Five of these posts tie the top and bottom rails of a curved acoustic screen together and set the distance between them.

- Rail floors: 296.6 mm apart, face to face, each 1.2 mm thick with a 3.4 mm hole on the post's axis.
- An M3 screw enters each end. Depending on the position it reaches 5.8 to 6.8 mm into the post.
- The post stands in the middle of an 8 mm air gap between two thin foils, which it must never touch, even when the foils bulge by 0.5 mm.
- The screen's wall is lowered over the posts from above.
- Worst pull from a push on the screen's top edge: about 20 N, besides the screws' clamp.
- Indoor air, out of sight.
- 15,000 a year.

The load is small, so the gap and the screws settle the size. A 6 mm rod leaves 1 mm to each foil and 1.5 mm of wall round an M3 thread.

I saw it from bright 11SMnPb30 bar, which is already at its final diameter and cuts cleanly. Only the ends need work: facing to 296.6 mm, drilling, tapping and a 0.4 mm chamfer that helps the wall slide over. Zinc plating is enough where nobody looks.

The thread is 8 mm deep, so the longest screw, at 6.8 mm, clamps before it runs out of thread. The drilling goes to 11 mm to give the tap room. Both ends are the same, so a post cannot be fitted upside down.

CAD program (FreeCAD, mm):

```python
"""Upright."""

import FreeCAD as App
import Part
from FreeCAD import Vector

HEIGHT = 299
RAIL_T = 1.2
FLOOR_Z = HEIGHT / 2 - RAIL_T  # from mid-height
UPRIGHT_D, UPRIGHT_L, UPRIGHT_EDGE = 6, 2 * FLOOR_Z, 0.4
UPRIGHT_THREAD, UPRIGHT_DRILL = 8, 11  # M3 in both ends

rod = Part.makeCylinder(UPRIGHT_D / 2, UPRIGHT_L, Vector(0, 0, -FLOOR_Z))
rims = [e for e in rod.Edges if isinstance(e.Curve, Part.Circle)]
rod = rod.makeChamfer(UPRIGHT_EDGE, rims)
for end in (1, -1):
    mouth = Vector(0, 0, end * FLOOR_Z)
    inward = Vector(0, 0, -end)
    rod = rod.cut(Part.makeCylinder(2.5 / 2, UPRIGHT_DRILL, mouth, inward))
    rod = rod.cut(Part.makeCylinder(3 / 2, UPRIGHT_THREAD, mouth, inward))  # M3

result = rod
Part.show(result)
```
